A robot's elbow has a strain wave gear built into the link, right behind the link's main ball bearing. The bearing's bore opens straight into a wider recess, so nothing stops the bearing from creeping inward. This part must stop it. Distances run inward from the link's outer face. The bearing, 35 x 47 x 7, fills 0 to 7 mm, and its outer ring is 42.6 mm across inside. The recess is 55 mm across, from 7 to 15 mm. At 15 mm lies the gear's fixed toothed ring, screwed down, with an opening of 50.9 mm. Inside the recess turns a thin flexing steel cup, 50.5 mm across, whose floor begins at 9 mm; it must not be touched. The load is the weight of the outer arm, about 50 N along the axis when the hinge stands upright. The robot needs two.

The room left between the bearing and the toothed ring is a narrow gap round the flexing cup, so the part becomes a thin ring of L section. Its floor reaches from 43 to 54.8 mm across and, of the bearing, covers only the outer ring. Its wall rises along the recess to the underside of the toothed ring, which holds it down; no screw is needed. The ring is 7.95 mm high in a space of 8. That gap keeps it from lifting the toothed ring off its seat only if the ring's height and the recess's depth are each held to 0.02 mm either way; at a general tolerance of 0.1 mm the ring could stand 0.15 mm proud.

Floor and wall are both 1.2 mm thick. That leaves 0.8 mm under the cup's floor and 0.95 mm round its side.

With only some 50 N to carry, aluminium 6061 is enough. The ring is turned in one chucking, which keeps its floor square to its wall.

CAD program (CadQuery, mm):

```python
"""Elbow bearing ring."""

import cadquery as cq

PLAY = 0.1  # a side, round the ring in its recess
BOND = 0.05  # here the gap under the toothed ring, which stays dry

# Bearing 6807
BEARING_BORE = 35
BEARING_OD = 47
BEARING_WIDTH = 7

# Middle link
LINK_WIDE = 68

# Elbow
SPLINE = -19
ROOM = 55
RING = 1.2


def shoulder_bore(bore, od):
    return od - round(0.3 * (od - bore))


RING_FOOT = BEARING_WIDTH - LINK_WIDE / 2


def elbow_ring_profile():
    bore, outer, top = shoulder_bore(BEARING_BORE, BEARING_OD) / 2, ROOM / 2 - PLAY, SPLINE - BOND
    return [(bore, RING_FOOT), (outer, RING_FOOT), (outer, top), (outer - RING, top), (outer - RING, RING_FOOT + RING), (bore, RING_FOOT + RING)]


def make_elbow_bearing_ring():
    """The big bearing's shoulder, shut in under the gear's fixed toothed ring.

    z runs inward along the hinge; z = 0 lies 34 mm inward of the link's outer face.
    """
    return cq.Workplane("XZ").polyline(elbow_ring_profile()).close().revolve(360, (0, 0, 0), (0, 1, 0))


result = make_elbow_bearing_ring()
```
